- Needed: the rear wall of a welded robot arm, 60 a year. It stiffens the arm against twist.
- Measure along the arm from the shoulder axis; the elbow is at 1,100 mm.
- It fits between two side plates, 206 mm apart inside. Its outer face lies 60 mm behind the arm's centreline.
- The drive's hub is bolted to the right side plate at the shoulder. The left plate only runs in a bearing there.
- A crank and an 80 mm bumper, centred 265 mm out and 55 mm left of the middle, pass through this wall's plane up to 305 mm.
- A stop block is welded across the outer face from 785 to 845 mm.
- The forearm's root, 170 mm wide, crosses the plane beyond about 893 mm when a crash squeezes its stop bumper by 42 mm.
- Twist: 2,700 N m, reversing at every swing for 20 million picks.

The wall can only be whole between the crank's space and the forearm's, so it has two ends. Under reversing twist, the danger is where its weld seams stop. A square end would pass its whole load into the side plate at one corner.

So I fork both ends. The full width runs from 440 to 875 mm, past the stop block. From there four horns follow the side plates and thin out to 8 mm, and the load leaves the seams gradually. The right lower horn is 330 mm long and reaches to 110 mm from the shoulder axis, because the twist must get to the hub on that side. The left one is 120 mm long and ends at 320 mm, clear of the bumper. The root fork has a 70 mm radius, the elbow end 35 mm corners. The horns there reach to 910 mm, and the forearm's root passes between them with about 5 mm to spare at the corners.

The blank is 800 × 206 mm, cut from 12 mm S355. Flat plate takes this outline at no extra tooling.

CAD program (CadQuery, mm):

```python
"""Lower arm rear web. The crank and its bumper pass between the horns at the root, and the forearm's root between those at the head.

x = 0 is 440 mm from the shoulder axis and +X points to the elbow; z = 0 is the outer face, and -Y is the arm's right side."""

from math import acos, atan2, cos, degrees, hypot, radians, sin
import cadquery as cq

EDGE_BREAK = 0.5  # on the cut edges of the large plates, for hands and paint; small pieces are tumbled
ARM_INSIDE = 103
REAR_WEB_LENGTH = 435
REAR_WEB_PLATE = 12
SEAM_TIP, HEAD_HORN, ROOT_HORNS = 8, 35, (330, 120)  # the long horn leads the twist down the right plate to the hub
ROOT_FORK_RADIUS, ROOT_FORK_ASIDE = 70, 20


def polar(radius, angle, centre=(0, 0)):
    return centre[0] + radius * cos(radians(angle)), centre[1] + radius * sin(radians(angle))


def tangent_angle(point, centre, radius, side):
    """The angle on a circle where the line from a point touches it; side is 1 for anticlockwise of the point, -1 for clockwise."""
    dx, dy = point[0] - centre[0], point[1] - centre[1]
    return degrees(atan2(dy, dx) + side * acos(radius / hypot(dx, dy)))


(right, left), end, tip = ROOT_HORNS, REAR_WEB_LENGTH + HEAD_HORN, ARM_INSIDE - SEAM_TIP
fork = (-ROOT_FORK_RADIUS, ROOT_FORK_ASIDE)
fork_left = tangent_angle((-left, tip), fork, ROOT_FORK_RADIUS, -1)
fork_right = tangent_angle((-right, -tip), fork, ROOT_FORK_RADIUS, 1)
corner = tip - HEAD_HORN

web = (
    cq.Workplane("XY")
    .moveTo(-right, -ARM_INSIDE)
    .lineTo(end, -ARM_INSIDE)
    .lineTo(end, -tip)
    .threePointArc(polar(HEAD_HORN, 225, (end, -corner)), (REAR_WEB_LENGTH, -corner))
    .lineTo(REAR_WEB_LENGTH, corner)
    .threePointArc(polar(HEAD_HORN, 135, (end, corner)), (end, tip))
    .lineTo(end, ARM_INSIDE)
    .lineTo(-left, ARM_INSIDE)
    .lineTo(-left, tip)
    .lineTo(*polar(ROOT_FORK_RADIUS, fork_left, fork))
    .threePointArc(
        polar(ROOT_FORK_RADIUS, (fork_left + fork_right) / 2, fork),
        polar(ROOT_FORK_RADIUS, fork_right, fork),
    )
    .lineTo(-right, -tip)
    .close()
    .extrude(REAR_WEB_PLATE)
    .faces("|Z")
    .edges()
    .chamfer(EDGE_BREAK)
)

result = web
```
